In a robot's wrist, a 35 mm hollow shaft with a bevel gear turns at about 3,000 rpm and passes 25 N m at peak. This part carries the shaft and enters its casting from outside, with shaft and gear already mounted. Measured from the gears' apex, two 6007 bearings (35 × 62 × 14) lie at 61 to 75 and 99 to 113 mm with a spacer between their outer rings, an oil seal 35 × 52 × 7 at 115 to 122, and a pulley begins at 123. The casting has an 80 H7 bore, in one place only 9 mm deep, under a face at 107 with a 110 mm recess and four M5 threads on a 93 mm circle; oil must not pass the bore. At one of the four places in each robot, the free end is also the journal for an 80 mm bearing at 71 to 81 and its seal up to 92, under up to about 7 kN. We need 240 a year.

One diameter, 79.99 mm, runs from the mouth at 56 to the flange, so the same piece fits every bore and also serves as the 80 mm journal. Steel C45 suits that journal, and leaves a 9 mm wall round the bearings.

The O-ring groove is centred at 102, because the shortest bore covers only 98 to 107. The flange is 106 across and 5 thick, and lies in the recess. Beyond it a 72 mm nose holds the seal and ends at 122, 1 mm short of the pulley.

Inside, both bearings share one bore, slightly under 62 for a light press. They stop against a shoulder at 113, and a snap ring groove at 59.4 to 61 holds them from the gear's side. Pilot, bearing bore and groove are turned in one chucking, so the gear runs true to the casting. Four 5.5 mm holes take the screws, and the piece is blackened.

The part in CadQuery (millimetres):

```python
"""Gear cartridge."""

import cadquery as cq

PRESS = 0.03
CARTRIDGE_D = 80
CARTRIDGE_SEAT = 107
BOLT_PCD, BOLT_COUNT, BOLT_CLEAR = 93, 4, 5.5
GROOVE_D, GROOVE_SLOT = 63.2, 1.6

CARTRIDGE_TOP, CARTRIDGE_BEARINGS, CARTRIDGE_SEAL, CARTRIDGE_O_RING = CARTRIDGE_SEAT + 5, (61, 99), 115, 102
CARTRIDGE_FIT = CARTRIDGE_D - 0.01
CARTRIDGE_MOUTH = 56
CARTRIDGE_END = 122
EDGE = 0.4

fit_r = CARTRIDGE_FIT / 2
bore_r = (62 - PRESS / 2) / 2
ring_low, ring_high = CARTRIDGE_O_RING - 1.7, CARTRIDGE_O_RING + 1.7

# The closed half section, with every outer corner chamfered.
profile = [
    # outside, from the mouth up
    (fit_r - EDGE, CARTRIDGE_MOUTH),
    (fit_r, CARTRIDGE_MOUTH + EDGE),
    (fit_r, ring_low - EDGE),
    (fit_r - EDGE, ring_low),
    (38, ring_low),
    (38, ring_high),
    (fit_r - EDGE, ring_high),
    (fit_r, ring_high + EDGE),
    (fit_r, CARTRIDGE_SEAT),
    (53 - EDGE, CARTRIDGE_SEAT),
    (53, CARTRIDGE_SEAT + EDGE),
    (53, CARTRIDGE_TOP - EDGE),
    (53 - EDGE, CARTRIDGE_TOP),
    (36, CARTRIDGE_TOP),
    (36, CARTRIDGE_END - EDGE),
    (36 - EDGE, CARTRIDGE_END),
    # bore, from the top down
    (26 + EDGE, CARTRIDGE_END),
    (26, CARTRIDGE_END - EDGE),
    (26, CARTRIDGE_SEAL),
    (24 + EDGE, CARTRIDGE_SEAL),
    (24, CARTRIDGE_SEAL - EDGE),
    (24, 113 + EDGE),
    (24 + EDGE, 113),
    (bore_r, 113),
    (bore_r, CARTRIDGE_MOUTH + EDGE),
    (bore_r + EDGE, CARTRIDGE_MOUTH),
]

body = cq.Workplane("XZ").polyline(profile).close().revolve(360, (0, 0, 0), (0, 1, 0))

# the ring holds the outer races and their spacer against the shoulder
snap_ring_groove = (
    cq.Workplane("XY", origin=(0, 0, CARTRIDGE_BEARINGS[0]))
    .circle(GROOVE_D / 2)
    .extrude(-GROOVE_SLOT)
)

flange_screws = (
    cq.Workplane("XY", origin=(0, 0, CARTRIDGE_TOP + 0.5))
    .polarArray(BOLT_PCD / 2, 180 / BOLT_COUNT, 360, BOLT_COUNT)
    .circle(BOLT_CLEAR / 2)
    .extrude(-6)
)

result = body.cut(snap_ring_groove).cut(flange_screws)
```
